Cables pass through the middle of a hollow, grease-filled reducer at a robot's elbow. Design the piece that keeps grease and cables apart.

Take the reducer's output face as zero, positive toward the motor. That face has a recess 44 mm in diameter and 3 mm deep. Behind it the reducer's bore is 32 mm, and part of that bore spins at about 830 rpm. The gear room ends in a wall whose far face is at 77 mm. A 30 × 40 × 7 mm lip seal sits there, from 70 to 77 mm, and swings with the housing at up to 185°/s.

The next link bolts flat against the output face and covers the recess outside 38 mm diameter. A plastic cable liner with a 26.8 mm stem enters from that side. The piece must stay with the output and let no grease past at either end. We build 300 a year.

The seal sets the outside at 30 mm, which leaves 1 mm all round to the spinning bore. A 27 mm bore takes the liner with 0.2 mm of play, so the wall is only 1.5 mm. Steel C45 is stiff enough at that wall. The seal rubs at just π × 30 mm × 0.51 rev/s = 48 mm/s, so I leave the surface unhardened. The tube is turned and left bare, but where the lip runs, from 69 to 78 mm, it is then plunge-ground to Ra 0.2–0.8 µm. Turning leaves a fine helix, which would carry grease past the lip.

It runs to 80 mm, 3 mm past the wall. Its end tapers only to 29 mm, whereas a 30 mm seal wants a lead-in that starts at 27.5 mm or less, and the 27 mm bore leaves no wall for that. The bare end could fold or cut the lip, so the seal goes in from the motor side over a steel fitting sleeve, while the tube's flange is held in its recess. The sleeve is 0.2 mm thick and slips over the tube's end. Its nose narrows to 27.5 mm outside, and at 27.1 mm inside it still clears the liner. Once the lip is on the ground length, the sleeve is drawn off toward the motor.

At the output a 43.96 mm flange, 1.4 mm thick, centres in the recess. A 38 mm step behind it carries an O-ring of 2 mm cord. When the next link is bolted on, it traps the flange and squeezes the cord to 1.6 mm. The ring seals the grease and also takes the tube round with the output, so no screws are needed. The step stops 0.1 mm short of the recess floor.

The model, in build123d:

```python
"""Elbow cable tube."""

import math
from dataclasses import dataclass
from build123d import *

STOCK = 3  # on the rims of castings
SEAT_STOCK = 2  # in their bores and on their pads
PLAY = 0.04  # off a pilot's diameter
LEAD = 0.5
PITCH = {3: 0.5, 4: 0.7, 5: 0.8, 6: 1, 8: 1.25, 10: 1.5, 16: 2}
TAP_DRILL = {3: 2.5, 4: 3.3, 5: 4.2, 6: 5, 8: 6.8, 10: 8.5}
CLEARANCE = {3: 3.4, 4: 4.5, 5: 5.5, 6: 6.6, 8: 9, 16: 18}
COUNTERBORE = {3: 6, 4: 8, 5: 9.5, 6: 11}
WASHER = {4: (4.3, 9, 0.8), 8: (8.4, 16, 1.6)}  # ISO 7089
Z = Vector(0, 0, 1)


def polar(r, angle, x=0, y=0):
    return x + r * math.cos(math.radians(angle)), y + r * math.sin(math.radians(angle))


def bolt_circle(d, count, first=0):
    return [polar(d / 2, first + 360 * k / count) for k in range(count)]


def shifted(plane, x=0, y=0, z=0, turn=0):
    """The plane moved along its own axes, and turned about its normal."""
    u, v = polar(1, turn)
    return Plane(plane.from_local_coords((x, y, z)), plane.x_dir * u + plane.y_dir * v, plane.z_dir)


def flipped(plane):
    return Plane(plane.origin, plane.x_dir, -plane.z_dir)


def axis_of(plane):
    return Axis(plane.origin, plane.z_dir)


def polygon(points, plane=Plane.XY):
    """The face within points (x, y), or (x, y, r) for a rounded corner."""
    face = Face(Wire.make_polygon([p[:2] for p in points]))
    for x, y, r in (p for p in points if len(p) == 3):
        face = face.fillet_2d(r, [face.vertices().sort_by_distance((x, y, 0))[0]])
    return plane * face


def section(points, plane=Plane.XY):
    """A half section (radius, height) about the plane's normal."""
    return polygon(points, Plane(plane.origin, plane.x_dir, -plane.y_dir))


def turn(points, plane=Plane.XY, mode=Mode.ADD):
    revolve(section(points, plane), axis_of(plane), mode=mode)


def turned(points, plane):
    return Solid.revolve(section(points, plane), 360, axis_of(plane))


def machine(cuts):
    if cuts:
        add([solid for cut in cuts for solid in cut.solids()], mode=Mode.SUBTRACT)


@dataclass
class Seat:
    """A round machined recess with its floor on the plane. cored: the opening in that floor; spigot: what stays standing."""
    plane: Plane
    d: float
    depth: float
    cored: float = 0
    spigot: float = 0
    fit: bool = False

    def solids(self):
        r, s, z = self.d / 2, self.spigot / 2, self.depth
        outer = [(r, z - LEAD), (r + LEAD, z)] if self.fit and not s else [(r, z)]
        inner = [(s - LEAD, z), (s, z - LEAD)] if self.fit and s else [(s, z)]
        return [turned([(s, 0), (r, 0), *outer, *inner], self.plane)]


@dataclass
class Holes:
    """Holes with their mouths on the plane. kind: drill, flat (a counterbore) or ream."""
    plane: Plane
    points: list
    d: float
    depth: float
    through: bool = False
    kind: str = "drill"
    tap: int = 0
    thread: float = 0

    def solids(self):
        r, z = self.d / 2, -self.depth
        tip = 0 if self.through or self.kind == "flat" else r * math.tan(math.radians(31 if self.kind == "ream" else 20))
        wall = [(r, z), (r, 0)]
        if self.tap:
            wall = ([] if self.through else [(r, z), (r, -self.thread)]) + [(self.tap / 2, -self.thread), (self.tap / 2, 0)]
        hole = turned([(0, 0), (0, z - tip), *wall], Plane.XY)
        return [hole.moved(shifted(self.plane, *p).location) for p in self.points]

    def threads(self):
        return [{"male": False, "d": self.tap, "pitch": PITCH[self.tap], "from": list(self.plane.from_local_coords((*p, 0))),
                 "to": list(self.plane.from_local_coords((*p, -self.thread)))} for p in self.points if self.tap]


@dataclass
class Screws:
    """Socket screws Mm x length that clamp grip mm onto the tapped face in the plane.
    through: that piece's thickness, if tapped right through. washer: one lies under each head."""
    plane: Plane
    points: list
    m: int
    length: float
    grip: float
    through: float = 0
    washer: bool = False

    @property
    def lift(self):
        return WASHER[self.m][2] if self.washer else 0

    def tapped(self):
        thread = self.through or math.ceil(self.length - self.grip - self.lift + 1.5 * PITCH[self.m])
        depth = self.through or thread + 2.5 * PITCH[self.m]
        return Holes(self.plane, self.points, TAP_DRILL[self.m], depth, bool(self.through), tap=self.m, thread=thread)

    def passing(self, thickness, sunk=0, under=Plane.XY):
        """The holes of a clamped piece that lies on the plane under."""
        heads = [Holes(under.offset(thickness), self.points, COUNTERBORE[self.m], sunk, kind="flat")] if sunk else []
        return heads + [Holes(under.offset(thickness - sunk), self.points, CLEARANCE[self.m], thickness - sunk, True)]

    def heads(self, below=0):
        return [shifted(self.plane, *p, self.grip + self.lift - below) for p in self.points]


CENTRE = [(0, 0)]


@dataclass
class Motor:
    """A 200 V AC servo with brake and absolute encoder. Its flange lies on z = 0, its shaft points to -z.
    Frame, pilot and bolt circle are the catalogue's; shaft end, shaft seal and sockets are to the robot maker's order."""
    title: str
    frame: float
    pilot: float
    circle: float
    m: int
    flange: float
    ends: tuple  # of stator, brake and encoder
    encoder_d: float
    shaft: tuple  # diameter and length to the shoulder, diameter and length to the tip
    key: tuple  # width, and reach from the axis; no width means a flat
    end_screw: int
    plug: str
    socket_turn: float
    grams: tuple  # stator, rotor, brake, encoder

    def screws(self, plane, length, through=0):
        return Screws(plane, bolt_circle(self.circle, 4, 45), self.m, length, self.flange, through)

    def socket(self, power):
        """The mouth of the power or the encoder socket."""
        out = Vector(*polar(1, 180 - self.socket_turn))
        stator, brake, encoder = self.ends
        foot = Vector(-self.frame / 2, 10 * out.Y,
                      (stator + brake) / 2) if power else out * self.encoder_d / 2 + Z * (brake + encoder) / 2
        return Plane(foot + out * 7, Z, out)


ELBOW_MOTOR = Motor("AC servo motor 200 V 400 W 1.27 N m with 24 V brake and absolute encoder", 60, 50, 70, 5, 9, (76, 106, 132),
                    48,
                    (14, 9, 8, 29), (3, 5.2), 3, "Micro-Fit 2x3", 0, (950, 350, 450, 150))


@dataclass
class Drive:
    """A hollow cycloidal reducer with a spur stage.
    z runs from its output face toward the motor, which lies off the axis along +x."""
    title: str
    ratio: float
    motor: Motor
    flange_d: float
    spigot_d: float
    output_d: float
    input_d: float
    wheel_bore: float
    seal: tuple  # bore, outside
    tube: tuple  # bore, outside, its seal's outside
    mouth: float  # where the housing begins
    flange: tuple
    back: float
    wheel: tuple
    wall: tuple  # of the gear room
    plate: float
    module: float
    teeth: tuple  # pinion, wheel
    case_bolts: tuple  # circle, count, size, length
    output_bolts: tuple
    wheel_bolts: tuple
    grams: tuple  # case, output, input

    @property
    def offset(self):
        return self.module * sum(self.teeth) / 2

    @property
    def track_bore(self):
        return self.seal[0] - 2 * TRACK["wall"]

    @property
    def track(self):
        """Where the ring on which the main seal runs begins and ends. Its lead-in lies wholly beyond the seal."""
        return self.mouth - 2, self.mouth + SEAL_WIDTH + 3

    @property
    def drain(self):
        """The middle of the room between main seal and case flange, where grease leaves the main bearings."""
        return (self.mouth + SEAL_WIDTH + self.flange[0]) / 2 + 1

    @property
    def gear_room(self):
        return round(self.module * (self.teeth[1] + 2) + 5.4)

    @property
    def pinion_room(self):
        return round(self.module * (self.teeth[0] + 2) + 5.6)

    @property
    def pinion_length(self):
        return self.wall[1] + self.plate - self.motor.shaft[1] - self.wheel[0] + 1

    def motor_plane(self, plane):
        return shifted(plane, self.offset, 0, self.wall[1] + self.plate)

    def case_screws(self, plane=Plane.XY):
        circle, count, m, length = self.case_bolts
        return Screws(flipped(plane.offset(self.flange[1])), bolt_circle(circle, count, 180 / count), m, length,
                      self.flange[1] - self.flange[0])

    def output_screws(self, plane=Plane.XY):
        circle, count, m, length = self.output_bolts
        return Screws(flipped(plane), bolt_circle(circle, count), m, length, HUB_WEB, washer=True)

    def wheel_screws(self, plane=Plane.XY):
        circle, count, m, length = self.wheel_bolts
        return Screws(plane.offset(self.wheel[0]), bolt_circle(circle, count), m, length, self.wheel[1] - self.wheel[0])

    def housing_core(self):
        """The half section of the cored bore in which the reducer's seats are cut."""
        steps = [(self.flange_d + 1, self.mouth - STOCK - 1, self.flange[1]), (self.spigot_d, self.flange[1], self.back + 1),
                 (self.gear_room, self.back + 1, self.wall[0]), (self.tube[1] + 4, self.wall[0], self.wall[1] + 10)]
        points = [(d / 2 - SEAT_STOCK, z - SEAT_STOCK) for d, z0, z1 in steps for z in (z0, z1)]
        return [(0, points[0][1]), *points, (0, points[-1][1])]

    def housing_cuts(self, plane):
        def front(z):
            return flipped(plane.offset(z))
        tube_hole = self.tube[1] + 4
        shoulder = self.mouth + SEAL_WIDTH
        return [Seat(front(shoulder), self.seal[1], SEAL_WIDTH, self.flange_d - 5, fit=True),
                Seat(front(self.flange[1]), self.flange_d + 1, self.flange[1] - shoulder, self.spigot_d - 6),
                Seat(front(self.back + 1), self.spigot_d, self.back + 1 - self.flange[1], self.gear_room - 6, fit=True),
                Seat(front(self.wall[0]), self.gear_room, self.wall[0] - self.back - 1, tube_hole - 6),
                self.case_screws(plane).tapped(),
                Seat(plane.offset(self.wall[1] - TUBE_SEAL_WIDTH), self.tube[2], TUBE_SEAL_WIDTH, tube_hole - 6, fit=True),
                Seat(plane.offset(self.wall[0] - 1), tube_hole, self.wall[1] - self.wall[0] - TUBE_SEAL_WIDTH + 1, tube_hole - 6),
                Holes(shifted(plane, self.offset, 0, self.wall[1]), CENTRE, self.pinion_room, self.wall[1] - self.back - 0.5,
                      kind="flat")]

    def hub_core(self):
        """The half section of the cored recess in the link that the output carries."""
        top = self.track[1] + STOCK + 1
        r, way = self.output_d / 2 - SEAT_STOCK, self.tube[1] / 2
        return [(0, -HUB_WEB - 6), (way, -HUB_WEB - 6), (way, SEAT_STOCK), (r, SEAT_STOCK), (r, PILOT_DEPTH + SEAT_STOCK),
                (self.spigot_d / 2 - 1, PILOT_DEPTH + SEAT_STOCK), (self.spigot_d / 2 - 0.5, top), (0, top)]

    def hub_cuts(self, plane, outside):
        """The seats of seal track, pilot, liner and screws in that link, which is faced out to the diameter outside."""
        shoulder, top = self.track
        collar, web = LINER["collar"][1] + LINER["play"] / 2, HUB_WEB + STOCK
        screws = self.output_screws(plane)
        return [Seat(plane.offset(top), self.seal[0] + 12, STOCK + 1, self.spigot_d - 4),
                Seat(plane.offset(shoulder), outside, top - shoulder, spigot=self.track_bore + TRACK["grip"], fit=True),
                Seat(plane.offset(PILOT_DEPTH), self.spigot_d + 3, top - PILOT_DEPTH, self.output_d - 6),
                Seat(plane, self.output_d, PILOT_DEPTH, self.tube[1] - 2, fit=True),
                Seat(plane.offset(-collar), self.tube[1] + LINER["collar"][0], collar, self.tube[1] - 2),
                Seat(plane.offset(-web), self.tube[1] + LINER["nose"][0], web - collar, self.tube[1] - 2),
                Holes(plane, screws.points, CLEARANCE[screws.m], HUB_WEB + SEAT_STOCK, True),
                Holes(screws.plane.offset(HUB_WEB + STOCK), screws.points, 17, STOCK, kind="flat")]


HUB_WEB = 14
PILOT_DEPTH = 5
SEAL_WIDTH = 8
TRACK = dict(wall=3, grip=0.08, lead=(1.3, 2.4))  # a hard, plunge-ground ring with a lead-in for the lip
TUBE_SEAL_WIDTH = 7
TUBE_FLANGE = (14, 3)  # its recess in the output: wider than the tube by, deep
TUBE_RING = dict(step=8, cord=2, squeezed=1.6)  # an O-ring on the flange's step keeps the grease in, and takes the tube along
LINER = dict(wall=2, nose=(4, 20), collar=(8, 2), proud=4, play=0.2, mouths=(4.5, 1.5))
ELBOW_DRIVE = Drive("hollow cycloidal reducer size 10C, 27:1, 98 N m, with angular-contact main bearings", 27, ELBOW_MOTOR,
                    flange_d=146, spigot_d=116, output_d=100, input_d=48, wheel_bore=36, seal=(130, 150), tube=(27, 30, 40),
                    mouth=7, flange=(25, 41), back=50, wheel=(52, 62), wall=(68, 77), plate=8, module=1, teeth=(19, 77),
                    case_bolts=(134, 8, 6, 30), output_bolts=(70, 6, 8, 30), wheel_bolts=(42, 6, 3, 16),
                    grams=(1900, 2450, 250))


def turned_piece(inside, outside, cuts=()):
    with BuildPart() as part:
        turn(outside + inside[::-1])
        machine(cuts)
    return part.part


def plain(d, z0, z1, edge=0):
    """A plain length; its ends are chamfered inward by edge, or outward if that is negative."""
    r, e = d / 2, abs(edge)
    return [(r - edge, z0), (r, z0 + e), (r, z1 - e), (r - edge, z1)] if edge else [(r, z0), (r, z1)]


def tube_section(drive):
    bore, d, _ = drive.tube
    end, ledge, top = drive.wall[1] + 3, TUBE_FLANGE[1] - TUBE_RING["squeezed"], TUBE_FLANGE[1] - 0.1
    flange = plain(d + TUBE_FLANGE[0] - PLAY, 0, ledge) + plain(d + TUBE_RING["step"], ledge, top)
    # Under the lip seal, and 1 mm beyond it each way, the tube is plunge-ground to Ra 0.2-0.8.
    # The end is too blunt for the lip, which goes on over a fitting sleeve
    return plain(bore, 0, end, -LEAD), [*flange, (d / 2, top), (d / 2, end - 1.5), (d / 2 - LEAD, end)]


result = turned_piece(*tube_section(ELBOW_DRIVE))
```
